A 60 t driverless transporter needs a walk-on cover over each end of its steel frame. People step on it in rain and with oily boots. Distances run inward from the frame's outer end, or sideways from its centreline.

- Outline to cover: 2,250 mm wide, from 0 to 1,260 mm. Diagonal corner posts cut both outer corners at 45°, 85 mm along each side.
- It is joined to 80 mm wide channel flanges along both sides and the outer end, all level.
- At 1,260 mm it meets sheets whose tops lie 5 mm above those flanges. The surfaces must run through.
- Level supports beneath: a beam from 300 to 400 mm, and two pads 580 mm wide, centred 600 mm to each side, from 400 mm inward. Nothing may project below the cover.
- Load: one person with tools, 1.2 kN anywhere.
- A pallet passes 45 mm above the flanges; keep 30 mm free.
- Quantity: 40 a year.

The neighbouring sheets settle the thickness: 5 mm. The widest gap is 620 mm, between the pads. If a 300 mm strip carries the person alone, 1,200 x 620/4 over a section modulus of 1,250 mm³ gives 149 MPa, so mild steel S235 is enough.

Grip comes from 817 lozenges, 30 x 6 mm on top and 1.5 mm high, turned alternately 45° left and right on a 56 mm pitch. A turret punch press embosses them with one small tool and nibbles the corners on the same machine, which suits 40 a year.

Each lozenge is pushed up through the sheet. The underside gets hollows and no bumps, so it lies flat on beam and pads. The top stands 6.5 mm above the flanges and leaves 38.5 mm under the pallet.

The pattern stops at least 40 mm short of the straight edges. That leaves a flat rim for welding, which rolled checker plate, ribbed to its edge, would not.

The model, in build123d:

```python
"""Checker deck. The origin is the middle of the underside, 630 mm inward of the frame's outer end. The chamfered corners lie at -y, on that end. Each lozenge is pressed up through the sheet, so both faces have the same shape."""

import math
from build123d import *

WIDTH = 2250
DECK_T, DECK_PANEL = 5, 1260
TREAD_L, TREAD_W, TREAD_H = 30, 6, 1.5
TREAD_PITCH, TREAD_COUNT = 56, (39, 21)  # embossed, coarser than rolled checker plate
POST = 120
CHAMFER = POST / math.sqrt(2)


def tread_places():
    across, along = TREAD_COUNT
    return [Location((TREAD_PITCH * (i - (across - 1) / 2), TREAD_PITCH * (j - (along - 1) / 2) + 14), 45 if (i + j) % 2 else -45)
            for j in range(along) for i in range(across) if j or 0 < i < across - 1]


with BuildSketch() as outline:
    Rectangle(WIDTH, DECK_PANEL)
    chamfer(outline.vertices().group_by(Axis.Y)[0], CHAMFER)
with BuildPart() as lozenge:
    with BuildSketch():
        Rectangle(TREAD_L + 2 * TREAD_H, TREAD_W + 2 * TREAD_H)
    extrude(amount=TREAD_H, taper=45)
foot, *crown = lozenge.faces().sort_by(Axis.Z)
rim, places = outline.face().outer_wire(), tread_places()
skin = [Face(rim, [foot.outer_wire().moved(p) for p in places]), *[f.moved(p) for p in places for f in crown]]

result = Solid(Shell([*skin, *[f.moved(Pos(0, 0, DECK_T)) for f in skin], *[Face.extrude(e, (0, 0, DECK_T)) for e in rim.edges()]]))
```
